- Carries a servo's final torque from the last pinion to the arm: 6.7 N m in a stall, 1.7 for good.
- Datum: underside of the lower bearing, on the shaft's axis.
- Lower bearing 5 x 13 x 4 at 0, its inner ring on a fixed post. Upper bearing 6 x 12 x 3 at 11.4, its outer ring fixed. The gear must lift off by hand.
- Pinion 11 mm away: 11 teeth, module 0.5, 25 degrees, shifted out 0.35, toothed from 2.0 to 8.2. Ratio 3:1.
- Above 8.2 a wheel passes 3.4 mm from the axis. Room radius 8.8 at the teeth.
- Two fixed flats, from 8.2 to 11.5 and from 6.25 mm out, lie 1.5 mm past the axis toward the pinion and must stop it at 90 degrees each way.
- Arm: 25-tooth spline, 5.9 mm, up to 19.5, with an M3 screw.
- A magnet holder's 3 mm D-shaped plastic tang, its flat 0.85 mm from the axis and its end slit into two prongs, enters from below, up to 7.65.
- 1,500 a year.

Any joint between gear and shaft would have to pass 6.7 N m in a few millimetres, so gear, stop and spline are one piece of 16MnCr5. It is turned from both ends, milled, hobbed and case-hardened, and both bearing seats are ground.

The 33 teeth are shifted in by 0.35 module and come to 17.15 mm across. The lower bearing is pressed up inside them, which leaves 0.95 mm under the tooth roots. The upper journal is 5.99 mm and slides in its ring. Its shoulder is only 6.4 across, which leaves 0.2 mm to the passing wheel.

A rib 3 mm wide runs out to 7.35 mm on one side and meets the flats. Below the spline the neck is rounded to 5.28 mm; stall twists it at 259 MPa round the M3 thread.

The D-shaped socket grips the tang over its last 1.5 mm. Below that it widens to 3.4, so the plastic can bend.

The part in build123d (millimetres):

```python
"""Output gear. Gear, stop and splined shaft in one piece; z = 0 is the rim of the skirt round the lower bearing."""

import math
from dataclasses import dataclass
from build123d import *

@dataclass(frozen=True)
class Gear:
    """Involute spur teeth. A pinion's tips are cropped by so many modules, to leave a land that can take a case; inside its wheel they are turned down to the stub."""

    module: float
    teeth: int
    shift: float
    crop: float = 0
    stub_d: float = 0
    pressure: float = 20
    backlash: float = 0.015

    @property
    def pitch_d(self):
        return self.module * self.teeth

    @property
    def tip_d(self):
        return self.pitch_d + 2 * self.module * (1 + self.shift - self.crop)

    @property
    def root_d(self):
        return self.pitch_d - 2 * self.module * (1.25 - self.shift)

    @property
    def socket_d(self):
        """The hole from which a wheel's socket for this pinion is broached; it clears the root fillets."""
        return round(self.root_d + 0.9 * self.module, 1)


LEAD_IN = 0.3
HEAVY = {"pressure": 25, "backlash": 0.007}  # the last two meshes bear the most, and with their pins give most of the output's play
OUTPUT_WHEEL = Gear(0.5, 33, -0.35, **HEAVY)
LIGHT_PRESS = 0.01
SLIP = 0.01
END_FLOAT, OUTPUT_FLOAT, GAP, WHEEL_GAP = 0.05, 0.08, 0.2, 0.3
DECK_Z = 25.4
THRUST_H = 0.15
FIRST_FACE, SECOND_FACE, THIRD_FACE, OUTPUT_FACE = 0.9, 1.7, 3, 5.9
THRUST_Z = DECK_Z + THRUST_H
FIRST_Z = THRUST_Z + END_FLOAT
SECOND_Z = FIRST_Z + FIRST_FACE + WHEEL_GAP
OUTPUT_Z = SECOND_Z + SECOND_FACE + WHEEL_GAP
THIRD_Z = OUTPUT_Z + OUTPUT_FACE + WHEEL_GAP
TRAIN_TOP = THIRD_Z + THIRD_FACE
SPLINE_TEETH, SPLINE_D, SPLINE_ROOT_D, SPLINE_TOP, SPLINE_CHAMFER = 25, 5.9, 5.3, 46.3, 0.5
HORN_SCREW_D = 3
HORN_SINK_D = 3.8
HORN_CORE_D, HORN_TAP_DEPTH, HORN_DRILL_DEPTH = 2.5, 6, 7.5
NECK_D, NECK_R, NECK_Z, NECK_SLOPE = SPLINE_ROOT_D - 0.02, 0.5, 41.7, 30  # a round run-out, just under the grooves' roots
SHOULDER_D, SHOULDER_R, SKIRT_D = 6.4, 0.2, 14.7
UPPER_BEARING, LOWER_BEARING = (6, 12, 3), (5, 13, 4)
UPPER_BEARING_Z, LOWER_BEARING_Z = TRAIN_TOP + GAP, SECOND_Z
LOWER_SEAT_D = LOWER_BEARING[1] - LIGHT_PRESS
JOURNAL_D = UPPER_BEARING[0] - SLIP
SHOULDER_Z = UPPER_BEARING_Z - OUTPUT_FLOAT
LOWER_RELIEF_D = 11.2
RELIEF_H = 0.15
POST_TOP = 30
STOP_W = 3
STOP_TOP = UPPER_BEARING_Z - WHEEL_GAP
STOP_BLEND_R = 2.1
HOLDER_STEM_D = 3
CLIP_T = 0.5
CLIP_Z = POST_TOP + 0.1
CLIP_GROOVE_W, CLIP_LAND = CLIP_T + 0.05, 1
TANG_FLAT = 0.85
TANG_R = 0.85
TANG_H = 2.8
TANG_SPRING = 0.04
TANG_Z = CLIP_Z + CLIP_GROOVE_W + CLIP_LAND
TANG_MOUTH_D = 3.4
TANG_GRIP_H = 1.5
ON_BASE = (Align.CENTER, Align.CENTER, Align.MIN)
HANGING = (Align.CENTER, Align.CENTER, Align.MAX)


def level(z):
    return Plane.XY.offset(z)


def teeth(gear, tip_d=None, less=0.0):
    """A gear's outline with a tooth on +X; less takes that much off every face."""
    angle = math.radians(gear.pressure)
    base = gear.pitch_d / 2 * math.cos(angle)
    root, tip = gear.root_d / 2 - less, (tip_d or gear.tip_d) / 2 - less
    thickness = gear.module * (math.pi / 2 + 2 * gear.shift * math.tan(angle)) - gear.backlash - 2 * less
    heel, pitch = root + 0.3 * gear.module, 2 * math.pi / gear.teeth
    foot = max(base, heel)

    def half(r):
        roll = math.acos(base / max(r, base))
        return thickness / gear.pitch_d + math.tan(angle) - angle - math.tan(roll) + roll

    def point(r, turn):
        return r * math.cos(turn), r * math.sin(turn)

    with BuildLine() as tooth:
        for side in (-1, 1):
            ThreePointArc(*[point(r, side * half(r)) for r in (foot, (foot + tip) / 2, tip)])
            if foot > heel:
                Line(*[point(r, side * half(foot)) for r in (heel, foot)])
        ThreePointArc(*[point(tip, side * half(tip)) for side in (-1, 0, 1)])
        ThreePointArc(point(heel, half(foot)), point(root, pitch / 2), point(heel, pitch - half(foot)))
    with BuildSketch() as outline:
        add(Face(Wire([edge.moved(turn) for turn in PolarLocations(0, gear.teeth).local_locations for edge in tooth.edges()])))
    return outline.sketch


def serration(less=0.0):
    """The spline's outline: right-angled vee grooves, one of them on +X; less takes that much off every radius."""
    with BuildSketch() as outline:
        Circle(SPLINE_D / 2 - less)
        with PolarLocations(SPLINE_ROOT_D / 2 - less, SPLINE_TEETH):
            Polygon((0, 0), (0.35, -0.35), (0.35, 0.35), align=None, mode=Mode.SUBTRACT)
    return outline.sketch


def stop_plan():
    """The shaft's shoulder with the stop's rib, which runs out past the turned blank."""
    with BuildSketch() as plan:
        Circle(SHOULDER_D / 2)
        Rectangle(SKIRT_D / 2 + SHOULDER_R, STOP_W, align=(Align.MAX, Align.CENTER))
        fillet(plan.vertices().filter_by(lambda v: -SHOULDER_D / 2 < v.X < 0), STOP_BLEND_R)
    return plan.sketch


def tang_plan(less=0.0):
    """The stem with one flat; less takes that much off every face."""
    with BuildSketch() as plan:
        Circle(HOLDER_STEM_D / 2 - less)
        with Locations((0, TANG_FLAT - less)):
            Rectangle(2 * HOLDER_STEM_D, HOLDER_STEM_D, align=(Align.CENTER, Align.MIN), mode=Mode.SUBTRACT)
        fillet(plan.vertices().group_by(Axis.Y)[-1], TANG_R - less)
    return plan.sketch


def seat(d, depth, mouth):
    """The room of a flat-bottomed hole with a lead-in, from z = 0 down."""
    with BuildPart() as hole:
        Cylinder(d / 2, depth, align=HANGING)
        Cone(d / 2, d / 2 + mouth, mouth, align=HANGING)
    return hole.part


skirt, face, stop, journal, neck, top, tang = (z - LOWER_BEARING_Z for z in (OUTPUT_Z, OUTPUT_Z + OUTPUT_FACE, STOP_TOP, SHOULDER_Z, NECK_Z, SPLINE_TOP, TANG_Z + TANG_H))
with BuildPart() as beside_stop:
    with BuildSketch(level(face)):
        Circle(SKIRT_D)
        add(stop_plan(), mode=Mode.SUBTRACT)
    extrude(amount=stop - face)
    fillet(beside_stop.faces().sort_by(Axis.Z)[0].inner_wires()[0].edges(), SHOULDER_R)
with BuildPart() as gear:
    with BuildSketch(level(neck)):
        add(serration())
    extrude(amount=top - neck)
    with BuildSketch(Plane.XZ):
        Polygon((SPLINE_D / 2 - SPLINE_CHAMFER, top), (SPLINE_D, top), (SPLINE_D, top - SPLINE_D / 2 - SPLINE_CHAMFER), align=None)
    revolve(axis=Axis.Z, mode=Mode.SUBTRACT)
    # Journal, and the neck, whose slope leads the bearing on
    Cylinder(JOURNAL_D / 2, neck, align=ON_BASE)
    with BuildSketch(Plane.XZ), Locations(Location((NECK_D / 2 + NECK_R, neck), NECK_SLOPE - 90)):
        SlotCenterPoint((NECK_R, 0), (0, 0), 2 * NECK_R)
    revolve(axis=Axis.Z, mode=Mode.SUBTRACT)
    # Skirt, stop, shoulder and teeth
    Cylinder(SKIRT_D / 2, stop, align=ON_BASE)
    add(beside_stop.part, mode=Mode.SUBTRACT)
    Cylinder(SHOULDER_D / 2, journal, align=ON_BASE)
    with BuildSketch(level(skirt)):
        add(teeth(OUTPUT_WHEEL))
    extrude(amount=OUTPUT_FACE)
    # Seat of the lower bearing, and the socket for the magnet holder, whose wide mouth lets the prongs bend
    with Locations(Rotation(180, 0, 0)):
        add(seat(LOWER_SEAT_D, LOWER_BEARING[2], LEAD_IN), mode=Mode.SUBTRACT)
    for d, height in ((LOWER_RELIEF_D, LOWER_BEARING[2] + RELIEF_H), (TANG_MOUTH_D, tang - TANG_GRIP_H)):
        Cylinder(d / 2, height, align=ON_BASE, mode=Mode.SUBTRACT)
    extrude(tang_plan(TANG_SPRING), tang + 2 * GAP, mode=Mode.SUBTRACT)
    # Thread for the horn screw
    with Locations((0, 0, top)):
        CounterSinkHole(HORN_SCREW_D / 2, HORN_SINK_D / 2, HORN_TAP_DEPTH, 90)
        Hole(HORN_CORE_D / 2, HORN_DRILL_DEPTH)

result = gear.part
```
